Users of a foam lance choose between 1, 2 and 4 % of detergent in 400 to 600 l/h of water, without tools and without loose jets to lose. The part that sets this dose hangs at the lower end of a soft suction tube, 5 mm in bore and 8 mm outside, about 1 mm above the floor of the bottle, and may touch it. It has to pass a bottle neck of 38 mm clear bore. The tube must hold and seal on it by its own stretch, under up to 0.8 bar of suction. The detergent is alkaline. Production is 20,000 a year.

All three doses sit on one PP plate, 34 x 12 mm, so nothing gets lost and it passes the neck. Each has its own barbed spigot, and the user plugs the tube onto the one wanted. The stems are 5.1 mm with a 6.1 mm ridge, which the tube grips. At 11 mm pitch, a fitted tube clears the next spigot by about 3.5 mm.

The bores are 0.5, 0.7 and 1.0 mm, with areas as 1 : 1.96 : 4. For 4 % of 600 l/h, 24 l/h passes the largest at 8.5 m/s. With a discharge factor of 0.8 that takes 0.56 bar, within the suction available. Thick detergent will need a test.

Core pins this thin would bend in the mould, so the bores are drilled through moulded webs 1.5 mm thick. A groove 3 mm wide and 1 mm deep runs from under each bore to the plate's edge, so detergent still gets in when the plate lies on the floor. Two slides form the barbs.

The spigots are alike, and without marks only the tiny bores would tell the doses apart, so a user could easily take 4 % for 1 %, four times the detergent. The underside therefore bears the figures 1, 2 and 4, 3 mm high and sunk 0.3 mm, each beside its bore on the side away from the groove. On top, the flat beside a stem is only 2.4 mm wide, and a fitted tube covers more than half of that.

CAD program (CadQuery, mm):

```python
"""Dosing plate."""

import cadquery as cq

BARB_BORE = 3
HOSE_BORE, RIDGE_D, BARB_TIP_D = 5, 6.1, 4.6  # the tube's bore, and the diameters of the barbs' ridge and tip
PLATE_L, PLATE_W, PLATE_T, DOSE_PITCH, DOSE_H, DOSE_RIDGE_Z = 34, 12, 2.5, 11, 12, 8.5
DOSE_BORES, CHANNEL_W, CHANNEL_DEPTH = (0.5, 0.7, 1), 3, 1  # bores for 1, 2 and 4 % of detergent
DOSE_PLACES = [n * DOSE_PITCH for n in (-1, 0, 1)]
FIGURE_Y, FIGURE_DEPTH = -3.75, 0.3  # between the groove's closed end and the plate's edge
# Outlines of the figures 1, 2 and 4, each 3 high, as read from below
FIGURES = [
    [(0.25, -1.5), (0.25, 1.5), (-0.15, 1.5), (-0.75, 0.9), (-0.75, 0.35), (-0.25, 0.85), (-0.25, -1.5)],
    [(-1, 1.5), (1, 1.5), (1, -0.25), (-0.5, -0.25), (-0.5, -1), (1, -1), (1, -1.5), (-1, -1.5), (-1, 0.25), (0.5, 0.25), (0.5, 1), (-1, 1)],
    [(-1, 1.5), (-0.5, 1.5), (-0.5, 0.25), (0.5, 0.25), (0.5, 1.5), (1, 1.5), (1, -1.5), (0.5, -1.5), (0.5, -0.25), (-1, -0.25)],
]


def section(points):
    """The half section of a round piece, from (diameter, z) points."""
    return cq.Workplane("XZ").polyline([(d / 2, z) for d, z in points]).close()


def revolved(*points):
    return section(points).revolve(360, (0, 0, 0), (0, 1, 0))


def dosing_channels():
    """Grooves underneath, which keep the bores open on the bottle's floor."""
    return (
        cq.Workplane("XY")
        .pushPoints([(x, -CHANNEL_W / 2) for x in DOSE_PLACES])
        .box(CHANNEL_W, PLATE_W, 2 * CHANNEL_DEPTH, centered=(True, False, True))
    )


bores = DOSE_BORES

stem = HOSE_BORE + 0.1
spigot = revolved(
    (BARB_BORE - 0.3, PLATE_T), (stem, PLATE_T), (stem, DOSE_RIDGE_Z - 1), (RIDGE_D, DOSE_RIDGE_Z - 0.6), (RIDGE_D, DOSE_RIDGE_Z),
    (BARB_TIP_D + 0.2, DOSE_H - 2), (BARB_TIP_D, DOSE_H), (BARB_BORE, DOSE_H))
plate = (
    cq.Workplane("XY")
    .slot2D(PLATE_L, PLATE_W)
    .extrude(PLATE_T, taper=2)
    .faces(">Z").edges().fillet(1)
    .cut(dosing_channels())
)
for x, d, figure in zip(DOSE_PLACES, bores, FIGURES):
    plate = plate.union(spigot.translate((x, 0, 0)))
    plate = plate.cut(cq.Workplane("XY").center(x, 0).circle(d / 2).extrude(DOSE_H))
    plate = plate.cut(cq.Workplane("XY").polyline([(x - u, FIGURE_Y + v) for u, v in figure]).close().extrude(FIGURE_DEPTH))

result = plate
```
